Turning this lever upward raises the drying unit of a floor scrubber by a wire rope and must keep it up unaided.

Positions are from the pivot with the lever down; "rear" is toward the operator.
- Pivot: a 12 mm sleeve with 4.6 mm between its shoulders.
- Rope eye on an M6 bolt, 29 mm rear and 25 mm below, its middle 13 mm out from the lever's left face, so that the rope passes the head of the pivot's bolt. The rope runs to a point 138 mm ahead and 429 mm below, which rises some 56 mm. It pulls with 70 N.
- Hand grips on both sides, on one M8 stud 28 mm rear and 84 mm below.
- One fixed stop, a round screw head 10 mm across, 13 mm ahead and 20 mm above. It must end the travel both ways, 122° apart.
- Hand force below 100 N; misuse 300 N.
- Splashed daily; 1,500 a year.

All axes are parallel and the rope runs beside the lever, so the lever is a single laser-cut plate: 4 mm S235, powder coated, with 0.6 mm of play in the sleeve, less some 0.15 mm of powder. The pivot is reamed to 12.1 mm after coating, since powder would fill its 0.1 mm of play, and is greased against rust.

The eye turns at 38 mm and the hand at 88 mm, so the 70 N pull needs at most 70 × 38 / 88 = 30 N. At the top the eye has passed the rope's dead centre by about 12°. The load then holds the lever against its stop, and no catch is needed.

One screw serves both ends of travel because the plate has a short tail beyond the pivot. The tail meets the head when the lever is down, the eye's arm when it is up.

The arms are 22 mm wide. A 300 N shove bends the section through the pivot hole with 26.6 N m, or about 99 MPa.

CAD program (build123d, mm):

```python
"""Lever, drawn down. Its pivot is at x = 510, z = 505; +x is the rear, +z is up, and its left face lies at y = 0.

Its tail meets the stop screw when the rope is slack, its arm when the drying unit is up and the eye is past centre.
"""

import math
from build123d import *

CUT = Mode.SUBTRACT
X, Y, Z = Vector(1, 0, 0), Vector(0, 1, 0), Vector(0, 0, 1)


def cos(degrees):
    return math.cos(math.radians(degrees))


def sin(degrees):
    return math.sin(math.radians(degrees))


CLEAR = {3: 3.4, 4: 4.5, 5: 5.5, 6: 6.6, 8: 9, 12: 12.5}
PIVOT_BORE = 12.1
PIVOT_HOLE = 8.4
SHEET = 4
LEVER_PIVOT = (510, 505)
UPPER_EYE = (539, 480)
GRIP_AT = (538, 421)
LEVER_TURN = 122
LEVER_HALF = 11
STOP_R = 24
EYE_ANGLE = math.degrees(math.atan2(UPPER_EYE[1] - LEVER_PIVOT[1], UPPER_EYE[0] - LEVER_PIVOT[0]))
STOP_SHADOW = math.degrees(math.asin((LEVER_HALF + 5) / STOP_R))
STOP_ANGLE = EYE_ANGLE + LEVER_TURN + STOP_SHADOW


def track(points, inset=0, closed=True):
    """Edges through corners (a, b, radius), moved to their left by inset."""
    spots, count, corners = [Vector(p[0], p[1]) for p in points], len(points), []
    for k, here in enumerate(spots):
        before = (here - spots[k - 1]).normalized() if closed or k else (spots[1] - here).normalized()
        after = (spots[(k + 1) % count] - here).normalized() if closed or k < count - 1 else before
        turn = math.atan2(before.cross(after).Z, before.dot(after))
        left = (Z.cross(before) + Z.cross(after)).normalized()
        here += left * inset / math.cos(turn / 2)
        radius = points[k][2] if len(points[k]) > 2 else 0
        radius = max(radius - math.copysign(1, turn) * inset, 0) if radius else 0
        reach, bulge = radius * abs(math.tan(turn / 2)), math.copysign(radius / math.cos(turn / 2) - radius, turn)
        corners.append((here - before * reach, here + left * bulge, here + after * reach))
    edges = []
    for k, (start, middle, end) in enumerate(corners):
        if (end - start).length > 1e-6:
            edges.append(Edge.make_three_point_arc(start, middle, end))
        if (closed or k < count - 1) and (corners[(k + 1) % count][0] - end).length > 1e-6:
            edges.append(Edge.make_line(end, corners[(k + 1) % count][0]))
    return Wire(edges)


def outline(points, inset=0):
    return Face(track(points, inset))


def prism(sketch, along, start, end, mode=Mode.ADD):
    """Extrudes a sketch drawn in (y, z), (x, z) or (x, y) along X, Y or Z."""
    plane = Plane.YZ if along == X else Plane.XZ if along == Y else Plane.XY
    face = outline(sketch) if isinstance(sketch, list) else sketch
    return extrude((plane * face).translate(along * start), amount=end - start, dir=along, mode=mode)


def rod(at, along, d, length, mode=Mode.ADD):
    return add(Solid.make_cylinder(d / 2, length, Plane(at, z_dir=along)), mode=mode)


def bore(at, along, d, depth):
    return rod(at, along, d, depth, CUT)


def between(first, second):
    """The face between two tracks that run side by side."""
    return Face(Wire([*first.edges(), Edge.make_line(first @ 1, second @ 1), *second.edges(), Edge.make_line(second @ 0, first @ 0)]))


tail_angle = STOP_ANGLE + STOP_SHADOW
tail = (LEVER_PIVOT[0] + 26 * cos(tail_angle), LEVER_PIVOT[1] + 26 * sin(tail_angle))
knee = (UPPER_EYE[0] + 4 * cos(EYE_ANGLE), UPPER_EYE[1] + 4 * sin(EYE_ANGLE))
line = [tail, (*LEVER_PIVOT, LEVER_HALF + 2), (*knee, 22), GRIP_AT]
with BuildPart() as part:
    prism(between(track(line, LEVER_HALF, closed=False), track(line, -LEVER_HALF, closed=False)), Y, 0, SHEET)
    rod((GRIP_AT[0], 0, GRIP_AT[1]), Y, 2 * LEVER_HALF, SHEET)
    for (x, z), d in ((LEVER_PIVOT, PIVOT_BORE), (UPPER_EYE, CLEAR[6]), (GRIP_AT, PIVOT_HOLE)):
        bore((x, 0, z), Y, d, SHEET)

result = part.part
```
